- Closes the front and top of a tube frame that houses a motor driver. It must come off for service.
- Datum: the frame's top front edge, at mid-width. The frame is 210 mm wide and 260 high; a wall stands 297.5 mm behind its front.
- Pilot holes for 4.2 mm tapping screws. Front: at mid-width 15 mm down, and 90 mm either side at 60, 145 and 230 down. Top: 90 mm either side, at 51 and 271 back.
- An air grille, 116 mm square with screws on a 105 mm square, is centred 149 mm down.
- Two bracket feet, 35 mm long with their welds, reach 27 mm in from the sides, centred 90 mm back on the right, seen from the front, and 160 on the left. They rise about 50 mm at the cover's edge.
- A box on the wall, 30 mm deep, hangs 35 mm above the frame. Seen from the front, it reaches from 75 mm left of mid-width to 115 right.
- Rain and dust. Four a year.

Getting it off is the hard part. The feet are 50 mm high at the sheet's edge, but the box leaves only 35 mm above the rear. So the cover can't lift straight up. It first slides 32 mm forward, out from under the box, and then lifts 56 mm over the feet. The rear right screw sits 3 mm behind the box's front face, with 30 mm free above its head. A straight driver can't reach it, so it takes an offset one.

Each foot therefore gets a notch 28.5 mm deep and 70 mm long: 38 for the foot and its welds, 32 for the slide. The surplus lies behind the foot. The notch ends level with the inner face of the frame's 30 mm tube, whose rounded corner leaves a slit of about 1 mm into the housing. So sealant closes the whole notch, round the foot too. It is cut before the cover comes off, and renewed afterwards.

The rest is one laser-cut sheet with a single fold, 207 mm wide. At 1.5 mm it stays flat between screws. It ends 1 mm short of the wall. Galvanised sheet needs no paint. The air opening is 90 mm square, so the grille covers its edge all round. Holes for the frame's screws are 4.8 mm, which forgives small errors in the welded frame.

CAD program (CadQuery, mm):

```python
"""Nose cover. The frame's top front edge lies at y = -125, z = 525, with mid-width at x = 0; +y points back to the wall."""

import cadquery as cq

BOTH = (-1, 1)


def grid(xs, ys):
    return [(x, y) for x in xs for y in ys]


TUBE = 30
FRAME_L = 492
SHEET = 1.5
WALL_Y = FRAME_L / 2 + SHEET
PILOT_HOLE = 3.3  # for the 4.2 tapping screws
RADIO = (190, 30, 76)
NOSE_W, NOSE_LOW, NOSE_TOP, AXLE_Y, PIVOT_Y, NOSE_PLATE = 210, 265, 525, 420, 110, 6
NOSE_FRONT, NOSE_BACK = -PIVOT_Y - TUBE / 2, AXLE_Y - WALL_Y - NOSE_PLATE
NOSE_X, NOSE_POST = (NOSE_W - TUBE) / 2, NOSE_TOP - NOSE_LOW - TUBE
COVER_SCREWS_Z = (-85, 0, 85)
COVER_SCREWS_Y = (-110, 110)

STRUT_Y = 35
POST_NOTCH = 38
COVER_DRAW = RADIO[1] + 2
NOSE_VENT_Z = 376
NOSE_VENT_SCREWS = (105, 105)

front, top, half = NOSE_FRONT - SHEET, NOSE_TOP + SHEET, NOSE_W / 2 - 1.5
back = NOSE_BACK + NOSE_PLATE - 1
face = [(0, NOSE_TOP - TUBE / 2)] + grid((-NOSE_X, NOSE_X), [NOSE_LOW + NOSE_POST / 2 + z for z in COVER_SCREWS_Z])

# bent sheet, with an inner bend radius of SHEET
cover = (
    cq.Workplane("YZ")
    .moveTo(back, top)
    .lineTo(front + 2 * SHEET, top)
    .tangentArcPoint((front, top - 2 * SHEET), relative=False)
    .lineTo(front, NOSE_LOW)
    .lineTo(NOSE_FRONT, NOSE_LOW)
    .lineTo(NOSE_FRONT, NOSE_TOP - SHEET)
    .tangentArcPoint((NOSE_FRONT + SHEET, NOSE_TOP), relative=False)
    .lineTo(back, NOSE_TOP)
    .close()
    .extrude(half, both=True)
)

top_plane = cq.Workplane("XY", origin=(0, 0, NOSE_TOP))
front_plane = cq.Workplane("XZ", origin=(0, NOSE_FRONT, 0))

# notches in the top's sides
for s in BOTH:
    notch = (
        cq.Workplane("XY", origin=(s * NOSE_W / 2, COVER_DRAW / 2 - s * STRUT_Y, NOSE_TOP))
        .rect(2 * TUBE, POST_NOTCH + COVER_DRAW)
        .extrude(SHEET)
        .edges("|Z")
        .fillet(2)
    )
    cover = cover.cut(notch)

# front screws
cover = cover.cut(front_plane.pushPoints(face).circle(4.8 / 2).extrude(SHEET))

# vent and its screws
vent_plane = cq.Workplane("XZ", origin=(0, NOSE_FRONT, NOSE_VENT_Z))
cover = cover.cut(vent_plane.rarray(*NOSE_VENT_SCREWS, 2, 2).circle(PILOT_HOLE / 2).extrude(SHEET))
cover = cover.cut(vent_plane.rect(90, 90).extrude(SHEET).edges("|Y").fillet(4))

# top screws
top_screws = grid((-NOSE_X, NOSE_X), [(NOSE_BACK - PIVOT_Y + TUBE / 2) / 2 + y for y in COVER_SCREWS_Y])
cover = cover.cut(top_plane.pushPoints(top_screws).circle(4.8 / 2).extrude(SHEET))

result = cover
```
